A small gate holds a weld nut in place until it is pushed out. This bracket hangs the gate's hinge pin under the head block.

Datum: the pin's axis; "behind" means away from the welder.

- The pin is 6.92 mm in diameter.
- The block's flat underside is 22 mm above the pin. It is 46 mm wide and runs from 1 to 19 mm behind the pin. Two M4 threads open in it, 9 mm behind the pin and 10 mm apart.
- The gate's hinge, 31 mm wide, turns freely between the pin's supports.
- The gate's spring has a long leg that presses upward about 20 mm behind the pin, and needs a surface there.
- A stopper stands 1 mm ahead of the pin, 31 mm wide, reaching down to 8 mm above it.

The gate opens up to 60 times a minute, with little force: its spring gives about 0.06 N m with the gate shut and 0.12 N m with it wide open.

A pin supported at both ends, hung from a flat face, suggests a fork: one web and two ears from a single sheet. The forces are small, so 2 mm DC01 is enough, and it bends cleanly at 2 mm inside radius. It is laser-cut, bent and blackened.

The ears are 31.8 mm apart inside, which gives the hinge 0.4 mm a side and also clears the stopper. Each ear tapers down to a 7 mm radius round the pin hole. The holes are reamed together after bending, 7 H8, because bends alone would not line them up.

The web ends level with the pin in front, 1 mm short of the stopper. Behind, it runs to 23 mm, past the end of the block, so the spring's leg has a surface to press on at 20 mm. Two 4.5 mm holes match the block's threads.

CAD program (CadQuery, mm):

```python
"""Gate bracket. The origin is on the pin's axis, midway between the ears: x points toward the welder, y up to the head block, z along the pin."""

from math import acos, atan2, cos, hypot, sin
import cadquery as cq

CLEARANCE = {3: 3.4, 4: 4.5, 5: 5.5, 6: 6.6, 8: 9, 12: 13}
SHEET, SHEET_R = 2, 2
HEAD_H = 72
HEAD_SCREW = 4
BRACKET_SCREW_AT = 10
BRACKET_SCREW_PITCH = 10
HINGE_AHEAD = 19
HINGE_BELOW = 58
HINGE_HOLE = 7
GATE_BRACKET_W, GATE_BRACKET_BEHIND, GATE_BRACKET_AHEAD, GATE_EAR_R = 35.8, 4, 19, 7

GATE_BRACKET_TOP = HINGE_BELOW - HEAD_H / 2


def touch(point, way):
    """Where a line from a point touches the round end of an ear."""
    x, y = point
    angle = atan2(y, x) + way * acos(GATE_EAR_R / hypot(x, y))
    return GATE_EAR_R * cos(angle), GATE_EAR_R * sin(angle)


def gate_ear_corners():
    """The outline of the bracket's ear, from its rear corner round the pin to its front corner."""
    rear = (-HINGE_AHEAD - GATE_BRACKET_BEHIND, GATE_BRACKET_TOP - SHEET - SHEET_R)
    front = (GATE_BRACKET_AHEAD - HINGE_AHEAD, rear[1])
    return rear, touch(rear, 1), touch(front, -1), front


rear, rear_touch, front_touch, front = gate_ear_corners()


def round_topped_bar(width, top, radius):
    """A bar along x, reaching below the ears, with its two upper edges rounded."""
    bottom = -2 * GATE_EAR_R
    return (
        cq.Workplane("YZ", origin=(rear[0], 0, 0))
        .moveTo(bottom, -width / 2)
        .rect(top - bottom, width, centered=False)
        .extrude(2 * HINGE_AHEAD)
        .edges("|X and >Y")
        .fillet(radius)
    )


# the bent sheet
channel = round_topped_bar(GATE_BRACKET_W, GATE_BRACKET_TOP, SHEET_R + SHEET).cut(
    round_topped_bar(GATE_BRACKET_W - 2 * SHEET, GATE_BRACKET_TOP - SHEET, SHEET_R)
)

# the side outline, with the pin's hole
outline = (
    cq.Workplane("XY")
    .moveTo(*front_touch)
    .lineTo(*front)
    .lineTo(front[0], GATE_BRACKET_TOP)
    .lineTo(rear[0], GATE_BRACKET_TOP)
    .lineTo(*rear)
    .lineTo(*rear_touch)
    .threePointArc((0, -GATE_EAR_R), front_touch)
    .close()
    .moveTo(0, 0)
    .circle(HINGE_HOLE / 2)
    .extrude(GATE_BRACKET_W, both=True)
)

# the screw holes in the top
screws = (
    cq.Workplane("XZ", origin=(BRACKET_SCREW_AT - HINGE_AHEAD, GATE_BRACKET_TOP, 0))
    .pushPoints([(0, side * BRACKET_SCREW_PITCH / 2) for side in (-1, 1)])
    .circle(CLEARANCE[HEAD_SCREW] / 2)
    .extrude(SHEET)
)

result = channel.intersect(outline).cut(screws)
```
